- Holds three downward-looking cameras in line, so that their pictures overlay, and the computer that reads them, inside the head of an inspection carriage.
- The plate stands upright. Datum: its centre, as (across, up).
- Posts: M4 threads at (±75, ±24), in flat end faces on the cameras' side.
- Cameras, 29 mm square: each has two M3 threads, 5 mm deep, at heights -22 and -2. They stand at -46, 0 and 46 across.
- Computer, on the other side: four M2.5 standoffs, 6 mm high with 6 mm studs, at (±29, ±24.5).
- Room: 160 mm across between the head's walls, from 54 below to 60 above.
- Load: 1.5 kg of equipment, about 15 N down, and as much along the rail when the carriage meets its end buffer.
- Warm, humid air. 60 a year.

The three pictures must overlay, so all the cameras seat on one flat face. A single 4 mm plate of 6061-T6 does that, laser-cut, then drilled and tapped, and anodised against the damp. With 15 N on it, stiffness is no problem.

Four millimetres also suits the screws. An M3 x 8 passes through the plate and takes 4 mm of the camera's 5 mm thread. The M2.5 standoffs get about seven turns in the plate itself, with no nuts behind the cameras.

Cameras and computer share the plate back to back. The camera screws' heads are 3 mm high, and four of the six lie under the computer, which its standoffs hold 6 mm off.

The outline is 158 x 64 mm with 3 mm corners, 1 mm clear of the head's walls at each end. That leaves only 1.75 mm of metal outside the post holes, which is enough because the screws clamp the plate flat on the posts.

The part in build123d (millimetres):

```python
"""Camera plate."""

from build123d import *

SKIN = 1.5
HEAD_Y = 83
HEAD_POST = (25, 10)
HEAD_POST_Y = HEAD_Y - 2 * SKIN - HEAD_POST[1] / 2
CAMERA_Y = (-46, 0, 46)
CAMERA_SCREW_Z = (62, 82)
CAMERA_HOLE = 3.2
CAMERA_PLATE, CAMERA_PLATE_Z, CAMERA_PLATE_SCREW_Z = (158, 64, 4), 84, (60, 108)
COMPUTER_HOLES = [(y, z) for y in (-29, 29) for z in (-24.5, 24.5)]  # 58 x 49 single-board computer pattern
CLEAR = {3: 3.4, 4: 4.5, 5: 5.5, 6: 6.6, 8: 8.2}
CUT = Mode.SUBTRACT
CAMERA_SCREWS = [(y, z) for y in CAMERA_Y for z in CAMERA_SCREW_Z]
CAMERA_PLATE_SCREWS = [(s * HEAD_POST_Y, z) for s in (-1, 1) for z in CAMERA_PLATE_SCREW_Z]

with BuildPart() as plate:
    with BuildSketch():
        RectangleRounded(*CAMERA_PLATE[:2], 3)
        with Locations(*[(y, z - CAMERA_PLATE_Z) for y, z in CAMERA_SCREWS]):
            Circle(CAMERA_HOLE / 2, mode=CUT)
        with Locations(*[(y, z - CAMERA_PLATE_Z) for y, z in CAMERA_PLATE_SCREWS]):
            Circle(CLEAR[4] / 2, mode=CUT)
        with Locations(*COMPUTER_HOLES):
            Circle(1.25, mode=CUT)
    extrude(amount=CAMERA_PLATE[2])

result = plate.part
```
